A gantry carriage is pulled by an open toothed belt, and each belt end must be held on the carriage. This part lies under the belt end and passes the pull to the carriage.

- Belt: AT5, 5 mm pitch, 46 mm wide, teeth 1.2 mm high and facing down. Its face between the teeth runs 8 mm above the pocket floor.
- Pocket in the carriage: 44 mm long, floor 40 mm wide, open at both sides. Its outer end is a lip 6 mm high, toward which the belt pulls.
- Two M5 threads in the floor, on the centre line, 11 and 31 mm from the lip. Their screws come from above, through a steel plate and the belt.
- Room across: 56 mm inside the base module, 50 mm through the carriage's window above the pocket.
- Pull: up to 2,000 N, preload included.
- Dry, under a cover.
- 1,600 a year.

The belt must be gripped by its teeth, and the screws should only press it down. I make a 42 × 46 × 8 mm block with eight cross grooves at 5 mm pitch, 3.4 mm wide and 1.2 mm deep. At 2,000 N the tooth flanks see 2,000 / (8 × 46 × 1.2) = 4.5 MPa.

The block's end bears on the lip over 40 × 6 mm, about 8 MPa, so the screws carry no shear. It stands 2 mm above the lip, which lets the belt's teeth pass over with 0.8 mm to spare. Its length leaves 2 mm in the pocket for laying it in.

All grooves run straight across, so the toothed section is extruded in 6061-T6 and sawn to the belt's width. At 1,600 a year that saves milling every groove. Only the two 5.5 mm screw holes are drilled. The pieces are then tumbled and anodised.

The part in CadQuery (millimetres):

```python
"""Belt clamp. Lies teeth up in the carriage's pocket, against the lip that takes the belt's pull.

The origin is in the middle of the top face, 8 mm above the pocket floor. X runs along the belt."""

import cadquery as cq

CLEAR = {3: 3.4, 4: 4.5, 5: 5.5, 6: 6.6, 8: 9}
BELT_PITCH = 5
TOOTH_HIGH = 1.2
X_BELT_WIDE = 46
BELT_CLAMP = dict(long=42, high=8, bolt=10, teeth=8)
BOTH = (-1, 1)

b = BELT_CLAMP
result = (
    cq.Workplane("XY")
    .rect(b["long"], X_BELT_WIDE)
    .extrude(-b["high"])
    .rarray(BELT_PITCH, 1, b["teeth"], 1)
    .rect(3.4, X_BELT_WIDE)
    .cutBlind(-TOOTH_HIGH)
    .pushPoints([(side * b["bolt"], 0) for side in BOTH])
    .hole(CLEAR[5])
)
```
